In a Type 2 vehicle connector, live and neutral each need a contact that grips the car's pin and carries 10 A for hours. Depths are measured from the connector's rim, along the contact's axis.

- Car's pin: 6 mm across. The contact's tip lies at 10 mm, after earth (8 mm) and before the pilots (13 mm).
- Plastic nose: its bore narrows from 9.9 mm at depth 45.5 to 9.2 mm at the tip. At the back, a seat 10.9 mm wide and 4.3 mm deep takes an O-ring of 1.5 mm cord, to be squeezed 20%.
- A plate, 3 mm thick with a 4.4 mm hole, closes the nose at depth 45.5 and must take the thrust of plugging in.
- Core: 2.5 mm² stranded copper, crimped behind the plate.
- The whole connector, with five contacts, goes home with under 100 N.
- Damp air, -25 to +40 C.
- 60,000 a year.

Every face of this contact is round, so it is turned from free-cutting brass bar, then slit and silver plated. Silver keeps the contact's resistance low under a steady 10 A.

The bore is 5.7 mm for a 6 mm pin. Two crossed slits, 0.5 mm wide and 21 mm long, make four fingers that each spread by 0.15 mm. Behind a 3 mm lip the bore opens to 6.2 mm, so only the lip grips. Bending at the root is about 3 x 97,000 x 1.0 x 0.15 / 18² = 135 MPa, well inside the brass's elastic range. The 8.5 mm body leaves 0.3 mm round the tip for the fingers to spread.

The same 8.5 mm leaves 1.2 mm in the seat for the 1.5 mm O-ring. Behind it, a 10.7 mm flange rests on the plate and passes the thrust on. The 4 mm barrel goes through the plate and has a 2.4 mm hole for the core. Free-cutting brass as hard as the bar would crack in the crimp, so the barrel is annealed before plating. The fingers are kept cool meanwhile, as they need the bar's hardness to spring.

CAD program (OpenSCAD, mm):

```openscad
// Power socket.

$fn = 96;

NOSE_BACK = -45.5;

// power socket
body = 8.5;
tip = -10;
bore_d = 5.7;
deep = 25;
wire_d = 2.4;

SOCKET_END = -57;
BARREL_D = 4;
SOCKET_FLANGE = 2;
FINGER_ROOT = -31;
LIP_L = 3;
SLIT = 0.5;
RELIEF_D = 6.2;

flange = body / 2 + 1.1;
back = NOSE_BACK - tip;
end = SOCKET_END - tip;
bore = bore_d / 2;
wire = wire_d / 2;
point = tan(31);
root = FINGER_ROOT - tip;

// Radius and z of the socket's outside, from its mouth at z = 0: fingers, flange, crimp barrel.
outside = [
    [body / 2 - 0.3, 0],
    [body / 2, -0.3],
    [body / 2, back + SOCKET_FLANGE],
    [flange, back + SOCKET_FLANGE],
    [flange, back],
    [BARREL_D / 2, back],
    [BARREL_D / 2, end]
];

// The bore, from its drill point to the mouth, relieved behind the lip that grips the pin.
inside = [
    [0, -deep - bore * point],
    [bore, -deep],
    [bore, root - 0.75],
    [RELIEF_D / 2, root - 0.5],
    [RELIEF_D / 2, -LIP_L - 1],
    [bore, -LIP_L],
    [bore, -0.4],
    [bore + 0.4, 0]
];

// The wire's hole in the crimp barrel.
crimp = [
    [wire, end],
    [wire, end + 8],
    [0, end + 8 + wire * point]
];

difference() {
    rotate_extrude()
        polygon(concat(inside, outside, crimp));

    // four fingers
    for (a = [0, 90])
        rotate([0, 0, a])
            cube([2 * body, SLIT, -2 * root], center = true);
}
```
